Design the catch that keeps a crimping tool from opening until its stroke is complete. It turns on a 6.9 mm journal between plates 5.3 mm apart. The toothed sector it works on is centred 52.2 mm from that journal; the floors of its roots lie at 45.6 mm and are rounded to 0.55 mm, and its seven teeth are 0.5 mm high and 2° apart. The catch must block one direction while the jaw closes, turn round beyond the sector's end, and then trail freely back, even if the user squeezes again halfway. It bears up to 1.4 kN. A spring of 0.35 mm wire pulls it from an anchor 25.5 mm away, on the side away from the sector. A fingertip must be able to free it through the tool's skin, about 23 mm from the journal and square to the line to the sector's centre when it is holding. Volume is 50,000 a year.

The length does the work. The nose reaches 7.6 mm from the pivot, while the room is 6.7 mm at the roots and 6.2 mm over the crests. The pawl therefore has to lean, and it can't swing through the middle until the sector has passed.

The nose has a 0.5 mm radius and beds in the 0.55 mm roots. Behind it a blunt heel, with its back at 57°, bridges two crests 1.6 mm apart on the return. A slim nose could drop between them and lock when the user squeezes again.

The tail reaches 25.3 mm, so its tip stands about 2 mm through the skin. Opposite the nose, a lug only 2 mm thick leaves room for the spring's hook on either side.

Profile, bore and thin lug come out of one mould, so I choose metal injection moulding in 42CrMo4, hardened to about 50 HRC. The body is 5 mm thick, and 1.5 mm of wall surrounds the 7 mm bore. The bore has 0.5 mm lead-ins for the journal.

The model, in FreeCAD:

```python
"""Pawl."""

from math import acos, atan2, cos, degrees, hypot, radians, sin
import FreeCAD as App
import Part
from FreeCAD import Vector


def polar(r, angle, about=(0, 0)):
    return (about[0] + r * cos(radians(angle)), about[1] + r * sin(radians(angle)))


def heading(a, b):
    return degrees(atan2(b[1] - a[1], b[0] - a[0]))


def corner_angle(a, b, opposite):
    return degrees(acos((a * a + b * b - opposite * opposite) / (2 * a * b)))


CARRIER_T = 2
SECTOR_T = 1.5
INNER = CARRIER_T + 2 * SECTOR_T
ADJUSTER = (49.5, 15.5)
CAM_D, THROW, THROW_ANGLE = 7, 0.45, -20
ROOT_R = 45.3
TOOTH_H = 0.8
TOOTH_STEP = 2
TOOTH_FLANK = 0.45
SEAT_R = 0.55
NOSE_R = 0.5
PAWL_L, PAWL_HUB_R, NOSE_SIDES, PAWL_LEAD_IN = 7.1, 5, (12, -57), 0.5
HEEL_L, HEEL_R, HEEL_ANGLE = 2.2, 1, -20  # turned round, the pawl skids over the crests on this heel and cannot jam a half-open tool
PAWL_LUG, PAWL_LUG_R, PAWL_LUG_T, PAWL_LUG_HOLE = 7, 2.6, 2, 2
TAB_L = 23
TAB_R = 2.3
TAB_ANGLE = 105
PAWL_PIN = polar(THROW, THROW_ANGLE, ADJUSTER)
PAWL_DIST, PAWL_LINE, PAWL_REACH = hypot(*PAWL_PIN), heading((0, 0), PAWL_PIN), PAWL_L + NOSE_R - SEAT_R
FLANK, BACK = (degrees(atan2(TOOTH_H, ROOT_R * radians(run))) for run in (TOOTH_FLANK, TOOTH_STEP - TOOTH_FLANK))
SEAT = polar(SEAT_R / cos(radians(FLANK + BACK) / 2), (FLANK - BACK) / 2, (ROOT_R, 0))  # the centre of a root that lies on x
PAWL_ANGLE = PAWL_LINE + corner_angle(PAWL_DIST, PAWL_REACH, hypot(*SEAT))


def slot(length, r, thickness):
    """A round-ended bar from the origin along +x, halved by the XY plane."""
    z = -thickness / 2
    a, b = Vector(0, -r, z), Vector(length, -r, z)
    c, d = Vector(length, r, z), Vector(0, r, z)
    wire = Part.Wire([
        Part.LineSegment(a, b).toShape(),
        Part.Arc(b, Vector(length + r, 0, z), c).toShape(),
        Part.LineSegment(c, d).toShape(),
        Part.Arc(d, Vector(-r, 0, z), a).toShape(),
    ])
    return Part.Face(wire).extrude(Vector(0, 0, thickness))


def round_corner(shape, corner, r):
    point = Vector(*corner, 0)
    edge = min(shape.Edges, key=lambda e: e.CenterOfMass.distanceToPoint(point))
    return shape.makeFillet(r, [edge])


def pawl_blank():
    """The nose points to -x, its steep side toward the teeth and its heel behind; the spring's lug points to +x."""
    steep, full = NOSE_SIDES
    tip = polar(-NOSE_R / sin(radians(steep - full) / 2), (steep + full) / 2, (-PAWL_L, 0))
    heel = polar(HEEL_L, full, tip)

    # the hub's seam is turned under the nose
    hub = Part.makeCylinder(PAWL_HUB_R, INNER, Vector(0, 0, -INNER / 2))
    hub = hub.rotated(Vector(0, 0, 0), Vector(0, 0, 1), 180)
    corners = [tip, heel, polar(PAWL_HUB_R, HEEL_ANGLE, heel), polar(PAWL_HUB_R, steep, tip), tip]
    outline = Part.makePolygon([Vector(x, y, -INNER / 2) for x, y in corners])
    nose = Part.Face(outline).extrude(Vector(0, 0, INNER))
    nose = round_corner(nose, tip, NOSE_R)
    nose = round_corner(nose, heel, HEEL_R)
    tab_angle = TAB_ANGLE - PAWL_ANGLE
    tab = slot(TAB_L, TAB_R, INNER).rotated(Vector(0, 0, 0), Vector(0, 0, 1), tab_angle)

    blank = hub.fuse(nose).fuse(tab).removeSplitter()
    roots = []
    for e in blank.Edges:
        c = e.CenterOfMass
        if abs(c.z) < 0.01 and abs(hypot(c.x, c.y) - PAWL_HUB_R) < 0.01 and abs(c.y) > 0.1:
            roots.append(e)
    return blank.makeFillet(0.8, roots)


lug = slot(PAWL_LUG, PAWL_LUG_R, PAWL_LUG_T)

pawl = pawl_blank().fuse(lug).removeSplitter()
lug_roots = [
    e for e in pawl.Edges
    if abs(abs(e.CenterOfMass.z) - PAWL_LUG_T / 2) < 0.01 and e.CenterOfMass.x < PAWL_HUB_R + 0.1
]
pawl = pawl.makeFillet(0.5, lug_roots)

pawl = pawl.cut(Part.makeCylinder(CAM_D / 2, INNER + 2, Vector(0, 0, -INNER / 2 - 1)))
pawl = pawl.cut(Part.makeCylinder(PAWL_LUG_HOLE / 2, INNER + 2, Vector(PAWL_LUG, 0, -INNER / 2 - 1)))

rims = [
    e for e in pawl.Edges
    if isinstance(e.Curve, Part.Circle) and abs(e.Curve.Radius - CAM_D / 2) < 0.01
]
pawl = pawl.makeChamfer(PAWL_LEAD_IN, rims)

result = pawl
Part.show(result)
```
